Two 4 mm motor cables enter the flooded frame of an underwater vehicle from below, through the wall of a level PVC pipe, 42.2 mm outside and 3.6 mm thick. A collar 47.5 mm across is bonded round the pipe. A 20 mm hole in the pipe and a 20.3 mm hole in the collar stand in line, square to the pipe's axis. This part lines them so that the cables do not chafe, and keeps the collar from turning: a cable clamp on the collar can pull 150 N at 32 mm from the pipe's axis. The cables rise 5 mm off the hole's centre and start to bend, on a 13 mm radius, 13 mm below the pipe's axis. Sea and fresh water reach every surface. Make 25 a year.

The part is a flanged tube, turned from PVC rod so that it bonds to the pipe like the pipe's own material.

Its 19.9 mm body goes 11 mm in from the collar's crown and ends 12.75 mm below the pipe's axis. That is where the cables begin to bend. It is also past the inner wall at the sides of the hole, which lies 14.4 mm from the axis, so the bond runs all round. A 26 mm flange, 3 mm thick, stops it from below.

The 15 mm bore leaves 0.5 mm outside cables that stand 5 mm off centre, and both its mouths are chamfered 1 mm.

The clamp's pull is 150 N x 32 mm = 4.8 N m. At the joint between collar and pipe, 21 mm out, that is about 230 N across a ring of 134 mm², under 2 MPa even without help from the collar's bond.

CAD program (CadQuery, mm):

```python
"""Cable plug. The origin is in the middle of the flange's underside, 26.75 below the pipe's axis; z points up into the pipe."""

import cadquery as cq

PLUG_D = 20
PLUG_FLANGE = 26
PLUG_RIM = 3
PLUG_L = 11
PLUG_BORE = 15


def turned(points):
    """A turned piece, from (diameter, z) pairs."""
    return (
        cq.Workplane("XZ")
        .polyline([(d / 2, z) for d, z in points])
        .close()
        .revolve(360, (0, 0), (0, 1))
    )


PLUG_OUTSIDE = [(PLUG_FLANGE - 1, 0), (PLUG_FLANGE, 0.5), (PLUG_FLANGE, PLUG_RIM), (PLUG_D - 0.1, PLUG_RIM), (PLUG_D - 0.1, PLUG_RIM + PLUG_L - 0.5), (PLUG_D - 1.1, PLUG_RIM + PLUG_L)]
PLUG_INSIDE = [(PLUG_BORE + 2, PLUG_RIM + PLUG_L), (PLUG_BORE, PLUG_RIM + PLUG_L - 1), (PLUG_BORE, 1), (PLUG_BORE + 2, 0)]

plug = turned(PLUG_OUTSIDE + PLUG_INSIDE)

result = plug
```
